A robot vacuum's dust drawer has a hinged lid in front and needs a fixed roof behind it. Datum: floor under the robot's centre, y to the rear, z up. The ABS drawer is 106 mm wide, with its rim at z 63 and its rear face on a radius of 172.2. The lid ends at y 146.8, with its top at z 66.4; below its rear edge lies a foam gasket 4 mm wide, which needs support at z 63. The lid's sprung catch, 20 mm wide and with its top level with the lid's, comes down behind y 147 and hooks at z 63 under an edge at y 153.4; a fingertip pushes it forward to open. The drawer's latch has a nose 12 mm wide, from y 163.5 to 169.4, that passes up through the roof and moves 2.5 mm. A spring presses the latch up against the roof with about 3 N. The robot's cover leaves an opening up to z 66.9. 100,000 a year.

Latch and spring drop into the drawer from above, so the roof has to be a separate piece, added last. It is ABS like the drawer and is welded to its rim, which has to seal it and hold the latch's 3 N. Flat on flat, with nothing to start the melt, an ultrasonic weld would be patchy and could leak. So a pointed ridge, 0.5 mm wide and 0.3 mm high, runs under the plate along the middle of each drawer wall that it lies on: the sides, the rear wall on either side of the latch, and the walls round latch and catch. The ridges join at their corners. Melted, they spread to a film of about 0.04 mm on walls 2 mm thick, so the plate still lies at z 63.

The plate is 2 mm thick. Along the rear a rim 2 mm wide rises to z 66.4, level with the lid, and fills the cover's opening to within 0.5 mm of its top.

Two ledges, 1.5 mm thick, reach forward under the gasket on either side of the catch, so the foam is pressed against something there.

One opening serves catch and finger. It is 21.2 mm wide up to y 153.4, and only 12 mm wide from there to y 159. The catch hooks under the two lands that remain, 4.6 mm wide each, while a fingertip pushes from between them. At 12 × 5.6 mm the opening there is too small for it to go right in: it bears on the catch's top, which stands 1.4 mm above the plate, and its pad sinks in only a little. A slot of 12.6 × 6.4 mm passes the latch's nose.

The model, in build123d:

```python
"""Bin top."""

from math import acos, radians, sin, tan
from build123d import *

R = 172.5
THIN = 2.0
DEEP = 0.6
PLAY = 0.2
BIN_X = 53
BIN_FRONT = 66
BIN_HIGH = 63
BIN_SPLIT = 147
BIN_CORNER = 3.5
BIN_KNEE, BIN_TAPER = 140, 5  # ahead of y 140 the drawer's wall at -x runs inward by 5 degrees; the roof lies wholly behind that
GASKET_W = 4
GASKET_GAP = 1.4
CATCH_X = 10
CATCH_EDGE = 153.4
LATCH_BACK = 161.5
RIDGE_W, RIDGE_H = 0.5, 0.3  # pointed ridges that start the weld's melt
LATCH_WALL, CATCH_WALL, CROSS_WALL = 14.2, 11.5, 160.5  # middles of the drawer's walls: x beside latch and catch, y between them
CUT = Mode.SUBTRACT


def lean(height, draft=DEEP):
    return height * tan(radians(draft))


def closed(runs):
    """A face from runs of one point (a corner) or three (an arc), joined by lines."""
    runs, edges = [[Vector(*p) for p in run] for run in runs], []
    for run, following in zip(runs, runs[1:] + runs[:1]):
        if len(run) == 3:
            edges.append(Edge.make_three_point_arc(*run))
        if (run[-1] - following[0]).length > 1e-5:
            edges.append(Edge.make_line(run[-1], following[0]))
    return Face(Wire(edges))


def outline(*corners):
    """A face through corners (x, y) or (x, y, radius)."""
    runs = []
    for before, corner, after in zip(corners[-1:] + corners[:-1], corners, corners[1:] + corners[:1]):
        at, r = Vector(*corner[:2]), corner[2] if len(corner) > 2 else 0
        a, b = ((Vector(*p[:2]) - at).normalized() for p in (before, after))
        half = acos(max(-1, a.dot(b))) / 2
        runs.append([at + a * (r / tan(half)), at + (a + b).normalized() * (r / sin(half) - r), at + b * (r / tan(half))] if r else [at])
    return closed(runs)


def rect(x0, x1, y0, y1, r=0):
    return outline((x0, y0, r), (x1, y0, r), (x1, y1, r), (x0, y1, r))


def disc(r, x=0, y=0):
    return Face(Wire.make_circle(r, Plane((x, y, 0))))


def slab(face, start, end, draft=0, along="z"):
    """The face extruded from start to end, narrowing by the draft. Along x it is drawn in (y, z), along y in (x, z)."""
    plane, sign = {"z": (Plane.XY, 1), "x": (Plane.YZ, 1), "y": (Plane.XZ, -1)}[along]
    way = Vector(0, 0, sign * (end - start))
    solid = Solid.extrude(face.moved(Pos(Z=sign * start)), way)
    if draft:
        solid = solid.draft([f for f in solid.faces() if abs(f.normal_at().Z) < 0.5], Plane((0, 0, sign * start), z_dir=way), draft)
    return solid.moved(plane.location)


def block(x0, x1, y0, y1, start, end, draft=0, r=0):
    return slab(rect(x0, x1, y0, y1, r), start, end, draft)


def turned(*profile):
    """A profile of (r, z) or (r, z, corner radius), revolved about z."""
    return Solid.revolve(outline(*profile).moved(Plane.XZ.location), 360, Axis.Z)


def peg(r, start, end, at=(0, 0), draft=0, along="z"):
    """A round peg or hole from start to end, narrowing by the draft."""
    place, sign = {"z": (Plane.XY, 1), "x": (Plane.YZ, 1), "y": (Plane.XZ, -1)}[along]
    return turned((0, sign * start), (r, sign * start), (r - lean(abs(end - start), draft), sign * end), (0, sign * end)).moved(place.location * Pos(*at))


def both(*solids):
    """The features, and their mirror images on the robot's other side."""
    return [*solids, *(s.mirror(Plane.YZ) for s in solids)]


LID_UNDER = BIN_HIGH + GASKET_GAP
BIN_TOP = LID_UNDER + THIN


def bin_outline(grow=0, rear=190):
    side, front, r = BIN_X + grow, BIN_FRONT - grow, max(BIN_CORNER + grow, 0.6)
    return (outline((lean(BIN_KNEE - front, BIN_TAPER) - side, front, r), (side, front, r), (side, rear), (-side, rear), (-side, BIN_KNEE)) & disc(R - 0.3 + grow)).face()


def ridge(at):
    """The pointed section of a ridge under the plate."""
    return [(at - RIDGE_W / 2, BIN_HIGH), (at + RIDGE_W / 2, BIN_HIGH), (at, BIN_HIGH - RIDGE_H)]


def weld_ridges():
    """One along the middle of each drawer wall; each runs a little past the middle of the next, so that they join."""
    side, rear, front = BIN_X - THIN / 2, R - 0.3 - THIN / 2, BIN_SPLIT + PLAY
    reach = lambda x: (rear**2 - x**2) ** 0.5 + PLAY
    arc = turned(*ridge(rear)) & block(LATCH_WALL - PLAY, side + PLAY, 150, 180, BIN_HIGH - 1, BIN_HIGH + 1)
    runs = [(side, front, reach(side)), (LATCH_WALL, CROSS_WALL - PLAY, reach(LATCH_WALL)), (CATCH_WALL, front, CROSS_WALL + PLAY)]
    cross = slab(outline(*ridge(CROSS_WALL)), -LATCH_WALL - PLAY, LATCH_WALL + PLAY, 0, "x")
    return [*both(arc, *(slab(outline(*ridge(x)), y0, y1, 0, "y") for x, y0, y1 in runs)), cross]


low, high = BIN_HIGH, BIN_HIGH + THIN
with BuildPart() as top:
    add(slab((bin_outline() & rect(-60, 60, BIN_SPLIT, 190)).face(), low, BIN_TOP, DEEP))
    add(peg(R - 2.3, BIN_TOP, high), mode=CUT)  # the rim that stays fills the opening in the cover
    add(both(block(CATCH_X + 2.6, BIN_X - THIN - 0.1, BIN_SPLIT - GASKET_W - PLAY, BIN_SPLIT + 2, low, low - 1.5)))  # ledges for the gasket
    add([block(-CATCH_X - 0.6, CATCH_X + 0.6, BIN_SPLIT - 1, CATCH_EDGE, high, low), block(-6, 6, BIN_SPLIT, LATCH_BACK - 2.5, high, low, r=3)], mode=CUT)  # for the catch, and for a fingertip behind it
    add(block(-6.3, 6.3, LATCH_BACK + 1.7, LATCH_BACK + 8.1, BIN_TOP, low), mode=CUT)
    add(weld_ridges())

result = top.part
```
